The last double gear before a servo's output has the hardest work: 15.4 mN·m when the steering jams.

It turns on a fixed 0.6 mm steel pin and stands on another gear's pinion; call that face zero. The ceiling is at 5.0. It is driven at 3.11:1 by a 9-tooth pinion, module 0.2, 25°, shift +0.3, 3.7 mm away, from −0.1 to 2.1. Under that pinion is its own wheel, 5.9 mm across, with its top at −0.1; keep clear of that too. It drives the output wheel at 2.89:1: 26 teeth, module 0.25, 25°, shift −0.35, 4.4 mm away, from 1.9 to 4.8.

Below that wheel, the output's hub is 2.6 mm across, so keep clear of it. Round the upper teeth the cover leaves a bore of 3.2 mm. Greased, indoors. We need 200,000 a year.

Torque first: the upper pinion carries 15.4 / 1.125 = 13.7 N. Over the full 2.9 mm of the output wheel that is 13.7 / (2.9 × 0.25 × 0.4) = 47 MPa, with a form factor of 0.4. The lower wheel's teeth, shifted in, have it harder: they carry 15.4 / 2.8 = 5.5 N over 1.5 mm, which is 5.5 / (1.5 × 0.2 × 0.33) = 56 MPa, with a form factor of 0.33. Acetal yields at 65, so a moulded acetal gear will do, with little to spare.

The pinion has 9 teeth, shifted out by 0.45. That thickens their roots and leaves about 0.6 mm round the 0.62 mm bore. Its tips are 2.93 mm across, inside the 3.2 mm room.

The wheel has 28 teeth and is 1.5 mm wide, from 0.15 to 1.65. Its tip radius of 2.95 mm clears the hub by about 0.15 mm. A boss below it, 1.3 mm across, keeps the rubbing radius small.

The pinion stops at 4.8 mm, which gives 0.2 mm of float. Three sunken gates under the wheel keep their stubs off the gear below.

CAD program (FreeCAD, mm):

```python
"""Fourth gear. z = 0 is the underside of its wheel, 0.15 above the face on which its boss stands."""

import math
import FreeCAD as App
import Part
from FreeCAD import Vector

LEAD_IN, LEAD_ANGLE = 0.3, 30  # length and slope of the chamfers that lead one piece into another
GAP = 0.15
BORE_PLAY = 0.02
END_FLOAT, WHEEL_GAP = 0.2, 0.25  # of each stack of gears; between wheels that overlap, more than float and tilt together
SHOULDER = 17.4
WALL = 0.8
DECK_TOP = 11.45
CEILING = SHOULDER - WALL
STAGES = [(0.2, 9, 26, 0.7), (0.2, 9, 28, 0.7), (0.2, 9, 28, 0.7), (0.2, 9, 28, 1.5), (0.25, 9, 26, 2.9)]
PRESSURE_ANGLE = 25
SHIFTS = [(0.35, -0.35), (0.3, -0.3), (0.3, -0.3), (0.3, -0.3), (0.45, -0.35)]  # of pinion and wheel, in modules; the first and the last leave a rim round the bore
ADDENDA, THINNING = (0.9, 1.05), 0.05  # in modules; contact ratio 1.25 to 1.29, and above 1 with all play and scatter
TIP_CLEARANCE = 0.05
WHEEL_Z = [DECK_TOP + GAP + sum(stage[3] + WHEEL_GAP for stage in STAGES[:k]) for k in range(5)]
OUTPUT_WHEEL_TOP = WHEEL_Z[4] + STAGES[4][3]
THRUST_D, THRUST_H = 1.3, 0.15  # the bosses on which gears 3 and 4 stand, on the pinions of gears 1 and 2
PINION_TOP = [WHEEL_Z[2] - THRUST_H, WHEEL_Z[3] - THRUST_H, CEILING - END_FLOAT, OUTPUT_WHEEL_TOP]
GATES, GATE_RING_R, DIMPLE_D, DIMPLE_H = 3, 1.5, 0.9, 0.25
PIN_D = 0.6
GEAR_BORE = PIN_D + BORE_PLAY


def polar(radius, angle):
    return Vector(radius * math.cos(math.radians(angle)), radius * math.sin(math.radians(angle)), 0)


def lean(height, angle):
    """What a sloping face moves in over that height."""
    return abs(height) * math.tan(math.radians(angle))


def gear_section(stage, pinion):
    """Involute teeth of a stage's pinion or wheel, the first of them on +X. Pinions are shifted out and a little topped; wheels are shifted in."""
    own = 0 if pinion else 1
    module, teeth = STAGES[stage][0], STAGES[stage][1 + own]
    shift, addendum, mate = SHIFTS[stage][own], ADDENDA[own], ADDENDA[1 - own]
    pressure = math.radians(PRESSURE_ANGLE)
    base, foot, tip = module * teeth / 2 * math.cos(pressure), module * (teeth / 2 + shift - mate), module * (teeth / 2 + shift + addendum)
    root, flank = foot - TIP_CLEARANCE, max(base, foot)

    def half(radius):
        roll = math.acos(min(base / radius, 1))
        return math.degrees((math.pi / 2 + 2 * shift * math.tan(pressure) - THINNING) / teeth + math.tan(pressure) - pressure - math.tan(roll) + roll)

    edges = []
    for k in range(teeth):
        middle = 360 * k / teeth
        for side in (-1, 1):
            if foot < base:
                edges.append(Part.LineSegment(*[polar(radius, middle + side * half(base)) for radius in (foot, base)]).toShape())
            edges.append(Part.Arc(*[polar(radius, middle + side * half(radius)) for radius in (flank, (flank + tip) / 2, tip)]).toShape())
        edges.append(Part.LineSegment(polar(tip, middle - half(tip)), polar(tip, middle + half(tip))).toShape())
        edges.append(Part.Arc(polar(foot, middle + half(foot)), polar(root, middle + 180 / teeth), polar(foot, middle + 360 / teeth - half(foot))).toShape())
    return Part.Face(Part.Wire(Part.sortEdges(edges)[0]))


def cored_hole(mouth, end, diameter, lead_in=LEAD_IN, angle=LEAD_ANGLE):
    """The room of a core pin that enters from below at height mouth, with a lead-in there."""
    radius = diameter / 2
    pin = Part.makeCylinder(radius, end - mouth, Vector(0, 0, mouth))
    lead = Part.makeCone(radius + lean(lead_in, angle), radius, lead_in, Vector(0, 0, mouth))
    return pin.fuse(lead)


stage = 3
boss = THRUST_H

height = PINION_TOP[stage] - WHEEL_Z[stage]
wheel = gear_section(stage, pinion=False).extrude(Vector(0, 0, STAGES[stage][3]))
pinion = gear_section(stage + 1, pinion=True).extrude(Vector(0, 0, height))
thrust = Part.makeCylinder(THRUST_D / 2, boss, Vector(0, 0, -boss))
gear = wheel.multiFuse([pinion, thrust]).removeSplitter()

gear = gear.cut(cored_hole(-boss, height, GEAR_BORE))
for k in range(GATES):
    dimple = Part.makeCone(DIMPLE_D / 2, DIMPLE_D / 2 - lean(DIMPLE_H, LEAD_ANGLE), DIMPLE_H, polar(GATE_RING_R, 360 * k / GATES))
    gear = gear.cut(dimple)

result = gear.removeSplitter()
Part.show(result)
```
